An accessory rail, 20 mm wide, runs along each side of a rover, 20 mm above a 55 mm long shelf near each corner. Something must fill that height and carry the rail.

From the shelf's end nearer the rover's middle, M5 screws come up from below at 15 and 27 mm, on the rail's centre line, and pull on nuts in the rail's slot. At the tail, a sensor guard lies flat against the rail's outer face and needs two more M5 fixings below the rail, at 7 and 35 mm from the same end and 8 mm above the shelf. The guard's sensor cup hangs against the rail's tail end, level with the shelf's other end, and reaches 6 mm below the rail. Lifting the rover can load one corner with 110 N. All corners together need 160 pieces a year, in sand and dew.

The space is 20 mm high and the rail 20 mm wide, so 20 mm square bar fits with no machining of its faces. Sawn to 55 mm, it runs the shelf's whole length, and its side lies flush with the rail's, where the guard needs one flat surface. The guard's cup leaves no gap at the outer end, so the saw may cut up to 1 mm short but never long.

Solid 6061 is chosen over a tube because the screws clamp straight through it, and a tube's walls would give. Two 5.5 mm holes pass them from shelf to rail.

The guard's fixings are M5 threads across the bar, 2 mm below its middle. They run right through, so the same block serves the left and right sides. At the nose they simply stay empty, and the shop keeps one part and one drilling jig. The threads pass the upright holes with 2.75 mm of metal between them, and the outermost is 4.5 mm from the sawn end.

CAD program (build123d, mm):

```python
"""Rail block. x = 0 is its end nearer the rover's middle, z = 0 its mid-height, 10 mm above the shelf; the cross holes take the guard's lower screws."""

from build123d import *

CLEAR = {2.5: 2.9, 3: 3.4, 4: 4.5, 5: 5.5}  # clearance holes
RAIL = 20
BLOCK_X, BLOCK_SCREWS = (150, 205), (165, 177)
POD_SCREWS = (-185, -157)
POD_SCREW_DROP = 22

with BuildPart() as block:
    Box(BLOCK_X[1] - BLOCK_X[0], RAIL, RAIL, align=(Align.MIN, Align.CENTER, Align.CENTER))
    with Locations(*[(x - BLOCK_X[0], 0) for x in BLOCK_SCREWS]):
        Hole(CLEAR[5] / 2)
    with Locations(Plane.XZ), Locations(*[(-x - BLOCK_X[0], RAIL - POD_SCREW_DROP) for x in POD_SCREWS]):
        Hole(2.5)  # M5

result = block.part
```
